- Slow intermediate shaft in a rail cart's reducer: a gear drives it, and it drives the axle's gear.
- Datum: the case's joint plane, z along the shaft.
- Roller bearings 25 x 52 x 15 at both ends; their inner faces are at z = -74 and 74.
- Axle gear: 48 teeth, module 3, 20°, face z = -68 to -24, axis 97.5 mm away.
- The driving gear sits on this shaft: bore 40 mm, hub z = -18 to 36, with a 12 x 8 x 50 key. It is pressed on, and must be located both ways.
- A neighbouring gear, 112.5 mm across, turns at z = 44 to 66 about an axis 72.75 mm away.
- Torque up to 253 N m, both ways. Bearing loads reach 9.6 kN at the negative end and 4.9 kN at the other. Splash oil.
- Quantity: 60 a year.

The axis distance and the 48-tooth gear leave 17 teeth for the pinion. It is cut in one piece with the shaft, in 16MnCr5: turned, hobbed, case-hardened and ground.

The pinion's root is 43.5 mm, larger than the 40 mm gear seat. Its end face is therefore a ready shoulder for the gear's hub, and a circlip at z = 36 holds the other side. The seat is ground to s6, 0.043 to 0.059 mm oversize, for pressing into an H7 bore; the program draws the mean interference, 0.04 mm. Its milled keyway is 5 mm deep.

Past the gear the shaft drops to 30 mm at z = 43. The neighbouring gear reaches to 16.5 mm from this axis, so the neck clears it by 1.5 mm; the 40 mm seat would foul it. This step is also the most bent section: 4.9 kN x 38.5 mm / 2,650 mm³ = 71 MPa, with no torque there. A sharp inner corner would multiply that stress locally and could start a crack in hardening or in service, so the corner has a radius of 1 mm; it still clears the neighbouring gear by at least 0.5 mm. The inner corners at z = -74, -70, -18 and 74 are rounded for the same reason: the first sees 9.6 kN x 7.5 mm / 1,530 mm³ = 47 MPa, and the one at -18 also carries the torque. The one at -70 has 1 mm too, and the other three have 0.4 mm, which the 0.5 mm chamfers of the bearings' rings and the gear's hub clear.

The journals are ground to m5, 0.008 to 0.017 mm oversize, so that the inner rings do not creep under load. The rings' bores are slightly under size, and the program draws the mean interference, about 0.02 mm.

CAD program (build123d, mm):

```python
"""Third shaft."""

import math
from build123d import *

S6, K6, ROLLER_FIT = 0.06, 0.01, 0.02  # interference of the fits; the reducer's roller bearings sit on m5
STAGES = ((1.25, 20, 88), (1.5, 19, 78), (3, 17, 48))  # module, pinion, gear
PINION_Z = ((42, 68), (4, 38), (-70, -18))
GEAR_Z = ((44, 66), (6, 36), (-68, -24))  # the teeth
GEAR_HUB_Z = ((38, 66), (-18, 36), (-68, -2))
GEAR_BORE, GEAR_FIT, BACKLASH = (24, 40, 78), (0.03, 0.04, S6), 0.1
GEAR_SEAT = [bore + fit for bore, fit in zip(GEAR_BORE, GEAR_FIT)]
GEAR_KEY, GEAR_KEY_Z = ((8, 7, 25, 4, 3.3), (12, 8, 50, 5, 3.3), (22, 14, 63, 9, 5.4)), [sum(hub) / 2 for hub in GEAR_HUB_Z]
CIRCLIP = ((22.9, 1.2, 3, 4.4), (37.5, 1.75, 4.4, 6))  # DIN 471: groove, thickness, width, lug
NJ205 = (25, 52, 15)
ROOM_H = 74
SHOULDER_R = 0.4  # where a bearing or the gear's hub stands against its shoulder: their 0.5 chamfers clear it
CASE_H = 104
MOTOR_SHAFT = 19
MOTOR_KEY = (6, 6, 28, 3.5, 2.8)
MOTOR_KEY_Z = 20


def half_section(profile):
    """Half of a turned section from (diameter, z) corners; a third figure is a chamfer or, if negative, a radius."""
    with BuildSketch() as section:
        Polygon(*[(d / 2, z) for d, z, *_ in profile], align=None)
        for d, z, *edge in profile:
            for size in edge:
                (chamfer if size > 0 else fillet)(section.vertices().sort_by_distance((d / 2, z, 0))[0], abs(size))
    return section.sketch


def turned(profile):
    with BuildPart() as part:
        with BuildSketch(Plane.XZ):
            add(half_section(profile))
        revolve(axis=Axis.Z)
    return part.part


def key_seat(key, d, z):
    """Where a key lies in a shaft of diameter d, on its +x side."""
    return Plane((d / 2 - key[3], 0, z), x_dir=(0, 0, 1), z_dir=(1, 0, 0))


def shaft_keyway(key, d, z):
    with BuildPart() as slot:
        with BuildSketch(key_seat(key, d, z)):
            SlotOverall(key[2], key[0])
        extrude(amount=key[1])
    return slot.part


def hub_keyway(key, d, low, high):
    with BuildPart() as slot:
        with Locations((0, 0, low)):
            Box(d / 2 + key[4], key[0], high - low, align=(Align.MIN, Align.CENTER, Align.MIN))
    return slot.part


def tip_d(module, teeth):
    return module * (teeth + 2)


def spur_outline(module, teeth):
    """20 degree involute teeth, with a gap on +x."""
    pitch, angle = module * teeth / 2, math.radians(20)
    base, root, tip = pitch * math.cos(angle), pitch - 1.25 * module, pitch + module
    involute = lambda a: math.tan(a) - a
    half_gap = lambda r: (math.pi * module / 2 + BACKLASH) / 2 / pitch - involute(angle) + involute(math.acos(min(base / r, 1)))
    start = max(base, root)
    radii = [start + (tip - start) * (k / 5) ** 1.5 for k in range(6)]
    at = lambda r, a: Vector(r * math.cos(a), r * math.sin(a))
    edges = []
    for k in range(teeth):
        gap, after = (2 * math.pi * n / teeth for n in (k, k + 1))
        edges.append(Edge.make_three_point_arc(at(root, gap - half_gap(start)), at(root, gap), at(root, gap + half_gap(start))))
        for middle, way in ((gap, 1), (after, -1)):
            edges.append(Edge.make_spline([at(r, middle + way * half_gap(r)) for r in radii]))
            if start > root:
                edges.append(Edge.make_line(*(at(r, middle + way * half_gap(start)) for r in (root, start))))
        edges.append(Edge.make_three_point_arc(at(tip, gap + half_gap(tip)), at(tip, (gap + after) / 2), at(tip, after - half_gap(tip))))
    return Face(Wire(edges))


def pinion_blank(stage):
    return [(tip_d(*STAGES[stage][:2]), z) for z in PINION_Z[stage]]


def gear_seat(stage):
    """From the pinion's face to the far side of the circlip's groove."""
    d, (low, high), (groove, t, *_) = GEAR_SEAT[stage], GEAR_HUB_Z[stage], CIRCLIP[stage]
    return [(d, low, -SHOULDER_R), (d, high), (groove, high), (groove, high + t + 0.1), (d, high + t + 0.1)]


def journal_d(bearing):
    return bearing[0] + (ROLLER_FIT if bearing == NJ205 else K6)


def journal(bearing, way):
    """From the shoulder to the shaft's end, or back."""
    d, end = journal_d(bearing), way * (ROOM_H + bearing[2])
    return [(d, way * ROOM_H, -SHOULDER_R), (d, end, 0.5), (0, end)][::way]


INPUT_END = 2 - CASE_H
INPUT_KEYWAY = (INPUT_END, MOTOR_KEY_Z + MOTOR_KEY[2] / 2 + 2 - CASE_H)
THIRD_NECK = 30
THIRD_NECK_R = 1  # at the neck's inner corners, against cracks
THIRD_NECK_Z = GEAR_Z[0][0] - 1
THIRD_SHAFT = [*journal(NJ205, -1), (THIRD_NECK, -ROOM_H, 0.3), (THIRD_NECK, PINION_Z[2][0], -THIRD_NECK_R), *pinion_blank(2), *gear_seat(1), (GEAR_SEAT[1], THIRD_NECK_Z, 0.5),
               (THIRD_NECK, THIRD_NECK_Z, -THIRD_NECK_R), (THIRD_NECK, ROOM_H, 0.3), *journal(NJ205, 1)]
profile = THIRD_SHAFT
stage = 2

(module, teeth, _), (low, high) = STAGES[stage], PINION_Z[stage]
with BuildPart() as shaft:
    add(turned(profile))
    with BuildSketch(Plane.XY.offset(low)):
        Circle(tip_d(module, teeth))
        Circle(module * (teeth - 2.5) / 2 - 0.5, mode=Mode.SUBTRACT)  # a core stays within the tooth roots, and backs the radii at both faces
    extrude(amount=high - low, mode=Mode.SUBTRACT)
    with BuildSketch(Plane.XY.offset(low)):
        add(spur_outline(module, teeth))
    extrude(amount=high - low)
    if stage:
        add(shaft_keyway(GEAR_KEY[stage - 1], GEAR_BORE[stage - 1], GEAR_KEY_Z[stage - 1]), mode=Mode.SUBTRACT)
    else:
        add(hub_keyway(MOTOR_KEY, MOTOR_SHAFT, *INPUT_KEYWAY), mode=Mode.SUBTRACT)

result = shaft.part
```
